We need the chassis plate of a warehouse robot that carries 600 kg shelves. Datum: the robot's vertical centre axis, y rearward. The top face is 55 mm above the floor, and the underside must stay 25 mm clear.

- Drive wheels, 156 × 38 mm: centres (±345, 0), axles 78 mm up. Their 80 mm square motors reach in to x = ±149.
- Casters, sweeping 61 mm radius: (±118, −375) and (±195, 341).
- Lift: pivots (±108, 59), rails (±108, −71), screw bearing (0, −213.5). Pivots and bearing push apart with 13.4 kN.
- Guide posts: (±235, ±135). Suspension hinges: (±246, 190).
- Floor camera tube, 94 mm bore, on the axis.
- Rubber switch edges, 20 mm high, inner radius 469 mm, round both ends.

Covers are 760 mm wide and 950 mm long. Mass limit 40 kg. Indoor use, handled in service. 400 a year.

Lift, suspension and covers all mount on this plate, so one flat piece beats a welded frame that would need machining afterwards. I take 25 mm aluminium 6061-T6, about 34 kg, milled from both sides.

The outline is a 950 mm circle cut to 760 mm. Wheel openings of 77 × 166 mm leave an unbroken 12 mm strip outside each wheel. Caster openings are 132 mm, 5 mm clear of the sweep.

The lift's thrust should not rest on screw friction alone, so its blocks stand in seats 2 mm deep with relieved corners. On the screw bearing's seat, 13.4 kN over about 135 × 2 mm is 50 MPa. The pivots' seats are the harder pressed: 6.7 kN each over the 19 × 2 mm left between the corner reliefs is 176 MPa, still under the plate's least yield of 240 MPa. Rows of M8 threads on both sides of the camera hole take stiffening bars, because the plate is narrowest between the motors.

Posts and hinges are held by countersunk screws from below, so their heads don't stand out under the plate. A 20 mm deep rebate at each end leaves a 5 mm lip under the switch edge. Edges that hands meet are broken 0.4 mm.

The model, in CadQuery:

```python
"""Base. z = 0 is its top face, 55 mm above the floor; x and y start from the robot's centre axis."""

import math

import cadquery as cq


def corners(x, y, centre=(0, 0)):
    return [(centre[0] + i * x, centre[1] + j * y) for j in SIDES for i in SIDES]


SIDES = (-1, 1)
CLEAR = {3: 3.4, 4: 4.5, 5: 5.5, 6: 6.6, 8: 9, 10: 11}  # clearance holes
SINK = 2.24  # ISO 10642 head, in diameters
LEAD_IN, EDGE_BREAK, CORNER_BREAK = 0.5, 0.4, 1  # two chamfers, and the radius of an upright corner that a hand meets
BODY_R = 475
HALF_WIDTH = 380
BASE_Z, BASE_T = 55, 25  # the base's top face
GAP = 0.5
WALL = 3
PANEL_X = 378
PANEL_SCREW_BEARING = 17.2
SHELL_SCREW_Y = 145
LUG_R = 464.75
LUG_X = 370.6
LUG_HOLE = 9.5
BUMPER_BEARING = 51
BUMPER_IN = 469
BUMPER_Z = 35
COVER_BLOCK = (20, 20, 24)
SKID_Y = -450
SKID_HOLES = [(-10, 0), (10, 0)]
SKID_TAP = 14
EYE_BOLTS = [(s * x, y) for x, y in ((240, -385), (100, 420)) for s in SIDES]  # M10 threads for slinging the robot with its covers off
PANEL_FIXINGS = corners(PANEL_X - WALL - COVER_BLOCK[0] / 2, 252)
PANE_SEAT = 4
FLANGE_X = 312
CASTER_X = 118
CASTER_Y = 375
CASTER_H = 88
CASTER_ROOM = 132
REAR_CASTER_X, REAR_CASTER_Y = 195, 341
CASTER_SPOTS = [(s * x, y) for x, y in ((CASTER_X, -CASTER_Y), (REAR_CASTER_X, REAR_CASTER_Y)) for s in SIDES]
HOUSING_HOLES = corners(95, 25)
HINGE_Y = 190
CROSS_L = 136
CROSS_PROUD = 2
HINGE_X = FLANGE_X + CROSS_PROUD - CROSS_L / 2
CLEVIS_CHEEK = 80
CLEVIS_HOLES = corners(CLEVIS_CHEEK, 11)
RIB_X = 65
RIB_Y = -12
RIB_SCREWS = 8
RIB_PITCH = 42
RIB_HOLES = [(0, RIB_PITCH * (k - (RIB_SCREWS - 1) / 2)) for k in range(RIB_SCREWS)]
SPRING_D = 36
SPRING_FITTED = 40
SPRING_X, SPRING_Y, SPRING_Z = 150, 258, CASTER_H - SPRING_FITTED
SPRINGS = [(s * SPRING_X, SPRING_Y) for s in SIDES]
SEAT = 2
SCISSOR_X = 108
PIVOT_Y = 59
BLOCK_W = 36
BLOCK_L = 96
BLOCK_HOLE = 38
RAIL_W = 15
RAIL_L = 140
RAIL_Y = -71
RAIL_HOLES = (-60, 0, 60)
BAR_X = 138
THRUST_Y = -186
THRUST_L = 55
THRUST_W = 152
THRUST_BOLTS = corners(64, 15.5)
POSTS = corners(235, 135)
POST_SPIGOT = 20
POST_SUNK = 12
LIMIT_X = -BAR_X - 13
LIMIT_FEET = [(LIMIT_X - 17, y) for y in (-140, -95)]
HOOD_D = 100
HOOD_BORE = 94
MAST_Y = 85
MAST_FEET = [(s * 22, MAST_Y + 23) for s in SIDES]
BATTERY_Y = 282.5
BRIDGE_OUT = 280
BRIDGE_LEG = 100
BRIDGE_W = 139
BRIDGE_SET = (BRIDGE_LEG - BRIDGE_W) / 2  # the legs stand between the hinge clevises and the rear casters
BRIDGE_HOLES = corners(BRIDGE_OUT - 10, 35)
DRIVE_X = 197
DRIVE_Y = -235
DRIVE_HOLES = corners(66, 45)
CONVERTER_AT = (-322, -198)
CONVERTER_HOLES = [(0, -56), (0, 56)]
FUSE_BOX_AT = (-320, 262)
FUSE_BOX_HOLES = [(0, -44), (0, 44)]
SAFETY_BEARING = -41
SAFETY_R = 438
SAFETY_HOLES = [(-46, 0), (46, 0)]
CONTACTOR_AT = (-287, 338)
CONTACTOR_HOLES = [(-27, 0), (27, 0)]
CONTACTOR_TURN = 40  # its foot lies along the rear panel
SPAN_X = 273
SPAN_HOLE = 85
SPAN_FEET = corners(SPAN_X, SPAN_HOLE)
EDGE_LEADS = (36, 135)


def pos(x, y):
    return cq.Location((x, y, 0))


def turn(angle):
    return cq.Location((0, 0, 0), (0, 0, 1), angle)


def in_plan(places):
    return [place.toTuple()[0][:2] for place in places]


def polar(radius, angle):
    return radius * math.cos(math.radians(angle)), radius * math.sin(math.radians(angle))


def seat(width, length, x, y):
    """A shallow seat that locates a block and takes its thrust, with relieved corners."""
    reliefs = cq.Workplane(origin=(x, y, 0)).rarray(width - 7, length - 7, 2, 2).circle(6).extrude(-SEAT)
    return cq.Workplane(origin=(x, y, 0)).rect(width + 0.1, length + 0.1).extrude(-SEAT).union(reliefs)


LUGS = [turn(end + s * PANEL_SCREW_BEARING) * pos(0, -LUG_R) for end in (0, 180) for s in SIDES]
LUGS += [turn(90 * s) * pos(k * SHELL_SCREW_Y, -LUG_X) for s in SIDES for k in SIDES]
LUG_TAPS = in_plan([lug * pos(s * LUG_HOLE, 0) for lug in LUGS for s in SIDES])
RAIL_TAPS = [(s * SCISSOR_X, RAIL_Y + y) for s in SIDES for y in RAIL_HOLES]
BLOCK_TAPS = corners(SCISSOR_X, BLOCK_HOLE, (0, PIVOT_Y))
RIB_TAPS = [(s * RIB_X, RIB_Y + y) for s in SIDES for _, y in RIB_HOLES]
SKID_TAPS = [(x, SKID_Y + y) for x, y in SKID_HOLES]
CLEVIS_BOLTS = [(s * HINGE_X + x, HINGE_Y + y) for s in SIDES for x, y in CLEVIS_HOLES]
HOUSING_TAPS = [(s * CASTER_X + x, y - CASTER_Y) for s in SIDES for x, y in HOUSING_HOLES]
THRUST_TAPS = [(x, THRUST_Y - THRUST_L / 2 + y) for x, y in THRUST_BOLTS]
BRIDGE_TAPS = [(x, BATTERY_Y + BRIDGE_SET + y) for x, y in BRIDGE_HOLES]
UNITS = {  # what stands on the base: place, screw holes
    **{f"Servo drive-{n}": (pos(s * DRIVE_X, DRIVE_Y), DRIVE_HOLES) for n, s in enumerate(SIDES, 1)},
    "Converter-1": (pos(*CONVERTER_AT), CONVERTER_HOLES),
    "Fuse box-1": (pos(*FUSE_BOX_AT), FUSE_BOX_HOLES),
    "Contactor-1": (pos(*CONTACTOR_AT) * turn(CONTACTOR_TURN), CONTACTOR_HOLES),
    "Safety controller-1": (turn(SAFETY_BEARING) * pos(0, -SAFETY_R), SAFETY_HOLES),
}
UNIT_TAPS = in_plan([place * pos(*hole) for place, pattern in UNITS.values() for hole in pattern])
BASE_TAPS = [  # thread, depth, places
    (4, 17, RAIL_TAPS + LUG_TAPS + UNIT_TAPS),
    (5, 17, MAST_FEET + LIMIT_FEET + SPAN_FEET + PANEL_FIXINGS),
]
THROUGH_TAPS = [  # thread, places
    (6, HOUSING_TAPS + BRIDGE_TAPS),
    (8, RIB_TAPS + SPRINGS),
    (10, BLOCK_TAPS + THRUST_TAPS + EYE_BOLTS),
]
BASE_SINKS = [(8, CLEVIS_BOLTS), (10, POSTS)]  # countersunk screws from below
LEAD_GROOVE, REBATE_STARTS = BASE_Z - BUMPER_Z, (90 - BUMPER_BEARING, 270 - BUMPER_BEARING)


def rebate(start):
    """The rebate for a switch edge, with round ends."""
    middle, end = start + BUMPER_BEARING, start + 2 * BUMPER_BEARING
    outer = BUMPER_IN + 16
    return (
        cq.Workplane()
        .moveTo(*polar(BUMPER_IN, start))
        .threePointArc(polar(BUMPER_IN, middle), polar(BUMPER_IN, end))
        .tangentArcPoint(polar(outer, end), relative=False)
        .threePointArc(polar(outer, middle), polar(outer, start))
        .tangentArcPoint(polar(BUMPER_IN, start), relative=False)
        .close()
        .extrude(-LEAD_GROOVE)
    )


def wheel_openings():
    """The openings for the drive wheels and their motors."""
    wheels = cq.Workplane().rarray(2 * FLANGE_X + 35, 1, 2, 1).rect(77, 166).extrude(-BASE_T).edges("|Z").fillet(10)
    motors = cq.Workplane().rarray(450, 1, 2, 1).rect(164, 92).extrude(-BASE_T).edges("|Z").fillet(12)
    return (
        wheels.union(motors)
        .edges("|Z")
        .filter(lambda e: abs(abs(e.Center().y) - 92 / 2) < 0.01 and abs(e.Center().x) > 450 / 2)
        .fillet(CORNER_BREAK)  # where a motor's opening meets its wheel's
    )


# outline
base = (
    cq.Workplane()
    .circle(BODY_R)
    .extrude(-BASE_T)
    .intersect(cq.Workplane().box(2 * HALF_WIDTH, 3 * BODY_R, 4 * BASE_T))
    .edges("|Z")
    .fillet(5)
)

# rebates for the switch edges, and grooves for their leads
for start in REBATE_STARTS:
    base = base.cut(rebate(start))
for bearing in EDGE_LEADS:
    groove = cq.Workplane(origin=(0, 20 - BUMPER_IN, 0)).slot2D(45 + 14, 14, 90).extrude(-LEAD_GROOVE)
    base = base.cut(groove.rotate((0, 0, 0), (0, 0, 1), bearing))
base = (
    base.edges("|Z")
    .filter(lambda e: e.Length() < BASE_T - 1 and e.Center().Length > BODY_R - 1)
    .fillet(CORNER_BREAK)
)

# openings
base = base.cut(wheel_openings())
base = base.pushPoints(CASTER_SPOTS).hole(CASTER_ROOM)
base = base.pushPoints([(0, 0)]).hole(HOOD_BORE)
base = base.faces("<Z or >Z").edges().chamfer(EDGE_BREAK)

# seats
for s in SIDES:
    base = base.cut(seat(BLOCK_W, BLOCK_L, s * SCISSOR_X, PIVOT_Y))
base = base.cut(seat(THRUST_W, THRUST_L, 0, THRUST_Y - THRUST_L / 2))
base = (
    base.pushPoints([(s * SCISSOR_X, RAIL_Y) for s in SIDES])
    .slot2D(RAIL_L + RAIL_W + 0.1, RAIL_W + 0.1, 90)
    .cutBlind(-SEAT)
)
base = base.pushPoints([(0, 0)]).hole(HOOD_D + 0.6, PANE_SEAT)
base = base.pushPoints(SPRINGS).hole(SPRING_D + 2 * GAP, BASE_Z - SPRING_Z)

for start in REBATE_STARTS:  # the lips under the switch edges are broken too
    lip = (
        cq.Workplane("XZ")
        .moveTo(BODY_R, -LEAD_GROOVE)
        .polygon(4, 2 * EDGE_BREAK)
        .revolve(2 * BUMPER_BEARING, (0, 0, 0), (0, 1, 0))
    )
    base = base.cut(lip.rotate((0, 0, 0), (0, 0, 1), start))

# holes from above
for d, depth, places in BASE_TAPS:
    base = base.pushPoints(places).hole(d, depth)
base = base.pushPoints(POSTS).cskHole(POST_SPIGOT, POST_SPIGOT + 2 * LEAD_IN, 90, POST_SUNK + 1)

# holes from below, where y is reversed
underside = cq.Workplane(cq.Plane(origin=(0, 0, -BASE_T), xDir=(1, 0, 0), normal=(0, 0, -1)))
base = base.copyWorkplane(underside).newObject([base.val()])
for d, places in THROUGH_TAPS:
    base = base.pushPoints([(x, -y) for x, y in places]).cskHole(d, d + 2 * EDGE_BREAK, 90)
for d, places in BASE_SINKS:
    base = base.pushPoints([(x, -y) for x, y in places]).cskHole(CLEAR[d], d * SINK, 90)
base = base.pushPoints([(x, -y) for x, y in SKID_TAPS]).hole(4, SKID_TAP)

result = base
```
